- Holds the shaft seal between a greased reducer and its servo motor, in an iron housing.
- Datum: the shoulder where the housing's bore of 110 opens into the reducer's room of 155. Plus is toward the motor.
- The reducer's back ends at -4; the motor's spigot begins at +19.
- Grease holes come through the shoulder from a radius of 69 outward, and must stay open.
- The seal is 35 x 52 x 7. It runs on a sleeve of 35 at up to 3,530 rpm, with its lip toward the grease.
- Grease may press toward the motor. The housing warms by about 40 K.
- 200 a year.

Both seats have to run true to each other, so this is a turned ring, with press seat and seal seat cut in one chucking. I use 6061: it turns fast, and it expands more than iron. The 0.09 of interference on the 110 seat grows by about 0.05 when the housing is 40 K warmer.

It goes in from the reducer's side. A flange of 118 and 3 thickness meets the shoulder, so grease pressure pushes it home. The flange leaves 1 to the reducer and stays 10 inside the grease holes. The ring ends at +17, 2 short of the motor's spigot.

The seal sits in a 52 bore, 9 deep, against a floor whose 39 hole clears the sleeve by 2 all round.

The part in build123d (millimetres):

```python
"""Large seal carrier."""

from types import SimpleNamespace as Sizes
from build123d import *

BIG = Sizes(out_d=135, front=8, flange=26, seat=48, rear=66, room=70, motor=94, spigot=155, od=183, pcd=169, n=16, m=8, out_m=12, out_r=50, out_deep=20,
            bore=38, crank_r=36, sun=18, sleeve=35, seal=52, ratio=121, set_screws=())
M130 = Sizes(frame=130, l=225, cap=38, flange=14, pilot=110, pilot_h=5, pcd=145, m=8, shaft=22, shaft_l=55, key=6, end_m=6, plug=30)
CARRIER_PRESS = 0.09


def half_section(points):
    """The face that is revolved about Z, from (diameter, z) corners."""
    return Face(Wire.make_polygon([(d / 2, 0, z) for d, z in points]))


def seal_carrier_section(gear, motor):
    top = gear.motor - motor.pilot_h - 2 - gear.room
    return [(gear.sleeve + 4, -3), (motor.pilot + 7, -3), (motor.pilot + 8, -2.5), (motor.pilot + 8, 0), (motor.pilot + CARRIER_PRESS, 0), (motor.pilot + CARRIER_PRESS, top - 1), (motor.pilot - 1, top),
            (gear.seal + 1, top), (gear.seal, top - 1), (gear.seal, top - 9), (gear.sleeve + 4, top - 9)]


gear = BIG
motor = M130

with BuildPart() as carrier:
    revolve(half_section(seal_carrier_section(gear, motor)), Axis.Z)

result = carrier.part
```
